Inside a robot's head, one part joins display, tilt joint and electronics. Datum: tilt axis at mid-head; x across, y up, z out of the face, mm.

- Display: 161 × 107, back at z = 14. Press on it only along its short ends.
- Front frame: bosses at (±88, ±33.5), ending at z = 12.8, for 2.2 screws.
- Rear shell: 2.9 screws from behind at (±88, ±42), seats at z = 0. From there to the display its inside is an ellipse, 224 × 170.
- Neck arm's eye: 36 wide, on an 8 mm pin. Two 8 × 10 bushes, 5.5 long with 1 mm flanges, run beside it.
- Servo: body 40.4 × 20, centred at y = −10.1; ears seat at x = 33.1; M3 screws on 49.5 × 10.
- Circuit board: face at z = 0.5, 2.2 screws at x = −28.5 and −76.5, y = ±25.
- Within x = ±25, reach no further back than z = −10: the arm swings there. Within x = ±18 it comes further forward: stop at z = 8 from y = −20 to 8, round the eye (14 across), and at z = 0 from y = −35 to −20 and below y = −48.

A 100 N push on the rear shell passes to the pin. 3,000 a year.

The push must reach the pin without pressing on the glass. I mould a ribbed plate in PC-ABS, which is tougher than plain ABS.

- The plate is 2 mm thick, with its front at z = 12.8. Two lands, 1.2 mm high, touch the display at its ends; elsewhere it has 1.2 mm of room to bow. My estimate is 1 mm under 100 N, to be tested.
- Ribs up to 20 mm deep run from the shell's screws to two 4 mm walls that hold the bushes. Under the circuit board they are only 9 mm deep, to make room for it.
- Servo and pin must share one axis. A single side core forms the servo's seat and both bush bores, so their alignment comes from one piece of steel.
- The servo's wall has four holes for heat-set M3 inserts, since a servo may be changed more than once.
- Bosses for board and shell stand on the plate's back.

CAD program (FreeCAD, mm):

```python
"""Head carrier. Holds the display against the bezel, and carries the tilt servo, the tilt bushes and the head board. Its ribs lead a push on the head from the shell's screws to the bushes."""

import math
import FreeCAD as App
import Part
from FreeCAD import Vector

DRAFT, RIB_DRAFT = 1, 0.6
RIB = 1.6  # at the root
RIB_COVE = 0.8
BOSS = 6
PILOT = 2.3
SMALL_BOSS, SMALL_PILOT, SMALL_CLEAR = 4.6, 1.75, 2.5  # for 2.2 mm thread-forming screws
INSERT_D = 4
PRESS = 0.08  # the plastic bushes' press fit in their bores, on the diameter
PLAIN_WALL, PLAIN_FLANGE = 1, 1  # of the flanged plastic plain bushes
SERVO_L = 40.4
SERVO_W = 20
SERVO_EARS = 54.5
SERVO_EAR_T = 2.5
SERVO_MID, SERVO_PITCH, SERVO_ACROSS = -10.1, 49.5, 10
SPLINE_TOP = 15.4
SPLINE_GRIP = 3.3
SERVO_HOLES = [(SERVO_MID + a * SERVO_PITCH / 2, b * SERVO_ACROSS / 2) for a in (-1, 1) for b in (-1, 1)]
EYE_L = 36
PIN_D = 8
PIN_L = 47
TILT_FLANGE_D = 15
PIVOT_WALL = 4
BEARING_X = EYE_L / 2 + 0.1 + PLAIN_FLANGE  # inner face of each bush's wall
TILT_SERVO_X = PIN_L / 2 - SPLINE_GRIP + SPLINE_TOP  # underside of the servo's ears
HEAD_R = 88
FACE_Z = 21
HEAD_WALL = 3
DISPLAY_W = 161
DISPLAY_T = 4.5
GASKET_FITTED = 0.7
BEZEL_IN = FACE_Z - HEAD_WALL
DISPLAY_SUNK, LAND_H, LAND_W = 1.2, 1.2, 3  # the carrier touches the display only at its two ends
DISPLAY_Z = BEZEL_IN + DISPLAY_SUNK - GASKET_FITTED - DISPLAY_T  # its back
CARRIER_Z = DISPLAY_Z - LAND_H  # its front
CARRIER_T, CARRIER_A, CARRIER_B, CARRIER_W, CARRIER_H = 2, 109, 82, 192, 96
CARRIER_BACK = CARRIER_Z - CARRIER_T
CARRIER_RIB, CARRIER_LOW, CARRIER_DEEP = 2.3, 1.8, -9  # the ribs end at these levels under the board and beside it
BEZEL_SCREW_X, BEZEL_SCREW_Y = 88, 33.5
HEAD_SCREW_X = 88
HEAD_SCREW_Y = 42
HEAD_BOARD_W = 56
HEAD_BOARD_X = -52.5
HEAD_BOARD_Z = 0.5
HEAD_BOARD_PITCH = (48, 50)

XY = App.Placement()
YZ = App.Placement(Vector(0, 0, 0), App.Rotation(Vector(1, 1, 1), 120))  # x along y, normal along +x


def tan(angle):
    return math.tan(math.radians(angle))


def four(x, y):
    return [(a * x, b * y) for a in (-1, 1) for b in (-1, 1)]


BEZEL_SCREWS = four(BEZEL_SCREW_X, BEZEL_SCREW_Y)
HEAD_SCREWS = four(HEAD_SCREW_X, HEAD_SCREW_Y)
HEAD_BOARD_HOLES = four(HEAD_BOARD_PITCH[0] / 2, HEAD_BOARD_PITCH[1] / 2)


def boss(spots, z0, z1, d, draft=DRAFT, on=XY):
    height = abs(z1 - z0)
    root = d / 2 + height * tan(draft)
    solids = []
    for x, y in spots:
        base, axis = Vector(x, y, z0), Vector(0, 0, z1 - z0)
        if draft:
            solid = Part.makeCone(root, d / 2, height, base, axis)
        else:
            solid = Part.makeCylinder(d / 2, height, base, axis)
        solids.append(solid.transformed(on.toMatrix()))
    return solids


def hole(spots, z0, z1, d, draft=0, on=XY):
    return boss(spots, z0, z1, d, draft, on)


def pilot(spots, z0, z1, d=PILOT, on=XY):
    """A cored hole for a thread-forming screw, which measures d at its mouth."""
    return hole(spots, z0, z1, d - 2 * abs(z1 - z0) * tan(RIB_DRAFT), RIB_DRAFT, on)


def outline(w, h, r, z):
    """A rectangle about the origin at this height, with its corners rounded if r is given."""
    x, y = w / 2, h / 2
    if not r:
        return Part.makePolygon([Vector(-x, -y, z), Vector(x, -y, z), Vector(x, y, z), Vector(-x, y, z), Vector(-x, -y, z)])
    c = r * (1 - math.sqrt(0.5))
    curves = [
        Part.LineSegment(Vector(r - x, -y, z), Vector(x - r, -y, z)),
        Part.Arc(Vector(x - r, -y, z), Vector(x - c, c - y, z), Vector(x, r - y, z)),
        Part.LineSegment(Vector(x, r - y, z), Vector(x, y - r, z)),
        Part.Arc(Vector(x, y - r, z), Vector(x - c, y - c, z), Vector(x - r, y, z)),
        Part.LineSegment(Vector(x - r, y, z), Vector(r - x, y, z)),
        Part.Arc(Vector(r - x, y, z), Vector(c - x, y - c, z), Vector(-x, y - r, z)),
        Part.LineSegment(Vector(-x, y - r, z), Vector(-x, r - y, z)),
        Part.Arc(Vector(-x, r - y, z), Vector(c - x, c - y, z), Vector(r - x, -y, z)),
    ]
    return Part.Wire([curve.toShape() for curve in curves])


def block(spots, z0, z1, w, h, r=0, draft=DRAFT, on=XY, turn=0):
    flare = abs(z1 - z0) * tan(draft)
    root = outline(w + 2 * flare, h + 2 * flare, r + flare if r else 0, z0)
    solid = Part.makeLoft([root, outline(w, h, r, z1)], True, True)
    solids = []
    for x, y in spots:
        spot = App.Placement(Vector(x, y, 0), App.Rotation(Vector(0, 0, 1), turn))
        solids.append(solid.transformed((on * spot).toMatrix()))
    return solids


def rib(a, b, z0, z1, root=RIB):
    run = Vector(*b) - Vector(*a)
    middle = Vector(*a) + run * 0.5
    return block([(middle.x, middle.y)], z0, z1, run.Length, root - 2 * abs(z1 - z0) * tan(RIB_DRAFT), draft=RIB_DRAFT, turn=math.degrees(math.atan2(run.y, run.x)))


def level(part, z):
    """The edges of a part that lie at this height."""
    return [edge for edge in part.Edges if all(abs(point.z - z) < 0.001 for point in edge.discretize(3))]


SERVO_SEAT_X, TILT_SEAT_D = TILT_SERVO_X - SERVO_EAR_T, PIN_D + 2 * PLAIN_WALL - PRESS

wall_top, cross = -SERVO_W / 2 - 3, BEARING_X + PIVOT_WALL / 2
board_screws = [(HEAD_BOARD_X + x, y) for x, y in HEAD_BOARD_HOLES]
inner_y, end_x = HEAD_BOARD_PITCH[1] / 2, HEAD_BOARD_X - HEAD_BOARD_W / 2 - 1

ribs = []
for side in (-1, 1):
    ribs += rib((-HEAD_SCREW_X, side * HEAD_SCREW_Y), (HEAD_SCREW_X, side * HEAD_SCREW_Y), CARRIER_BACK, CARRIER_DEEP, CARRIER_RIB)
    ribs += rib((end_x, side * inner_y), (cross, side * inner_y), CARRIER_BACK, CARRIER_LOW, CARRIER_RIB)
    ribs += rib((side * cross, -HEAD_SCREW_Y), (side * cross, HEAD_SCREW_Y), CARRIER_BACK, CARRIER_DEEP, CARRIER_RIB)
ribs += rib((end_x, -HEAD_SCREW_Y), (end_x, HEAD_SCREW_Y), CARRIER_BACK, CARRIER_LOW, CARRIER_RIB)
ribbed = ribs[0].fuse(ribs[1:]).removeSplitter()

# low under the board, and sloping down to the screws on the other side
step = -cross - PIVOT_WALL / 2
points = [(-CARRIER_A, CARRIER_LOW), (step - 1, CARRIER_LOW), (step, CARRIER_DEEP - 1), (2 * cross, CARRIER_DEEP - 1), (HEAD_SCREW_X, 1), (CARRIER_A, 1),
          (CARRIER_A, -HEAD_R), (-CARRIER_A, -HEAD_R), (-CARRIER_A, CARRIER_LOW)]
below = Part.Face(Part.makePolygon([Vector(x, -CARRIER_B, z) for x, z in points])).extrude(Vector(0, 2 * CARRIER_B, 0))
ribbed = ribbed.cut(below).removeSplitter()

walls = []
for side in (-1, 1):  # the bushes' walls
    walls += rib((side * cross, -TILT_FLANGE_D / 2 - 3), (side * cross, TILT_FLANGE_D / 2 + 3), CARRIER_BACK, CARRIER_DEEP - 0.5, PIVOT_WALL)
ribbed = ribbed.fuse(walls).removeSplitter()

ellipse = Part.Wire([Part.Ellipse(Vector(0, 0, CARRIER_BACK), CARRIER_A, CARRIER_B).toShape()])
plate = Part.Face(ellipse).extrude(Vector(0, 0, CARRIER_T))
plate = plate.common(Part.makeBox(CARRIER_W, CARRIER_H, CARRIER_T, Vector(-CARRIER_W / 2, -CARRIER_H / 2, CARRIER_BACK)))
ribbed = ribbed.fuse(plate).removeSplitter()
roots = [edge for edge in level(ribbed, CARRIER_BACK)
         if abs(edge.CenterOfMass.x) < HEAD_SCREW_X + 1 and abs(edge.CenterOfMass.y) < HEAD_SCREW_Y + CARRIER_RIB]
ribbed = ribbed.makeFillet(RIB_COVE, roots)

# the servo's wall, whose flat outer face a side core forms
flare = (CARRIER_BACK - wall_top) * tan(RIB_DRAFT)
carrier = block([(SERVO_SEAT_X, SERVO_MID)], CARRIER_BACK, wall_top, 2 * (PIVOT_WALL - flare / 2), SERVO_EARS + 4, draft=RIB_DRAFT)[0]
carrier = carrier.cut(Part.makeBox(6, SERVO_EARS + 6, CARRIER_BACK - wall_top, Vector(SERVO_SEAT_X, SERVO_MID - (SERVO_EARS + 6) / 2, wall_top)))
carrier = carrier.fuse(rib((SERVO_SEAT_X - PIVOT_WALL / 2, -HEAD_SCREW_Y), (SERVO_SEAT_X - PIVOT_WALL / 2, SERVO_MID - SERVO_EARS / 2), CARRIER_BACK, CARRIER_DEEP + 1, PIVOT_WALL - 0.3))
carrier = carrier.cut(block([(SERVO_MID, 0)], SERVO_SEAT_X, SERVO_SEAT_X - PIVOT_WALL - 1, SERVO_L + 0.4, SERVO_W + 0.4, 1, on=YZ))
carrier = carrier.cut(hole(SERVO_HOLES, SERVO_SEAT_X, SERVO_SEAT_X - PIVOT_WALL - 1, INSERT_D, on=YZ))
carrier = carrier.fuse(ribbed).removeSplitter()
carrier = carrier.fuse(block([(side * (DISPLAY_W / 2 - LAND_W / 2 - 0.5), 0) for side in (-1, 1)], CARRIER_Z, DISPLAY_Z, LAND_W, CARRIER_H - 4, 1))
carrier = carrier.fuse(boss(HEAD_SCREWS, CARRIER_BACK, 0, BOSS))
carrier = carrier.cut(pilot(HEAD_SCREWS, 0, CARRIER_BACK + 0.5))
carrier = carrier.cut(hole(BEZEL_SCREWS, CARRIER_Z, CARRIER_BACK, SMALL_CLEAR))
carrier = carrier.fuse(boss(board_screws, CARRIER_BACK, HEAD_BOARD_Z, SMALL_BOSS))
carrier = carrier.cut(pilot(board_screws, HEAD_BOARD_Z, CARRIER_BACK - 2, SMALL_PILOT))
# the same side core forms the bores of both bushes
carrier = carrier.cut(hole([(0, 0)], -BEARING_X - PIVOT_WALL, BEARING_X + PIVOT_WALL, TILT_SEAT_D, on=YZ))

result = carrier.removeSplitter()
Part.show(result)
```
